Four posts tie the floor of a mast drum to the plastic guide ring under its lid, 88 mm above. We build 30 robots a year, so 120 posts.

They stand on a 222 mm circle. A pan turns inside them with a screw head that sweeps out to a radius of 101 mm; the drum's wall begins at a radius of 123.5. From below, an M4 screw comes through the floor and stands 8 mm proud. From above, an M4 stud does the same through the ring.

The guide ring stops the mast from turning, which puts up to 11 N·m on the four posts together. A leaning mast can also pull one post with about 180 N. The drum is open to rain.

With the ends given, the diameter is the choice left. I take 10 mm drawn 6061 bar. On the 222 mm circle it reaches from 106 to 116 mm radius, which leaves 5 mm to the sweeping screw and 7.5 mm to the wall.

The turning load is 11 / 0.111 / 4 = 25 N sideways on each post. With both ends clamped that bends it by 25 × 44 = 1,100 N·mm, or about 11 MPa. The 180 N pull is smaller still in effect.

Each end is faced, so all four posts come to the same 88 mm and the ring lies flat, then tapped M4. The thread is 11 mm deep for the 8 mm of screw, so no screw bottoms before it clamps. Aluminium needs no coating here.

The part in FreeCAD (millimetres):

```python
"""Drum post."""

import FreeCAD as App
import Part
from FreeCAD import Vector

PITCH = {3: 0.5, 4: 0.7, 5: 0.8, 6: 1, 8: 1.25}

DRUM_Z = 312
DRUM_TOP = 412
LID_T = 2
DRUM_FLOOR_T = 4
GUIDE_T = 6
POST_THREAD = 11
GUIDE_Z = DRUM_TOP - LID_T - GUIDE_T
POST_D = 10
POST_LENGTH = GUIDE_Z - DRUM_Z - DRUM_FLOOR_T
EDGE = 0.5


def core_depth(size, thread):
    return thread + 2.5 * PITCH[size]


def tapped(shape, places, size, thread):
    """Blind threads from each place along its direction, with the core hole running on."""
    for point, direction in places:
        shape = shape.cut(Part.makeCylinder(size / 2, thread, point, direction))
        shape = shape.cut(Part.makeCylinder((size - PITCH[size]) / 2, core_depth(size, thread), point, direction))
    return shape


both_ends = [
    (Vector(0, 0, POST_LENGTH), Vector(0, 0, -1)),
    (Vector(0, 0, 0), Vector(0, 0, 1)),
]

post = Part.makeCylinder(POST_D / 2, POST_LENGTH)
post = post.makeChamfer(EDGE, [e for e in post.Edges if isinstance(e.Curve, Part.Circle)])

result = tapped(post, both_ends, 4, POST_THREAD)
Part.show(result)
```
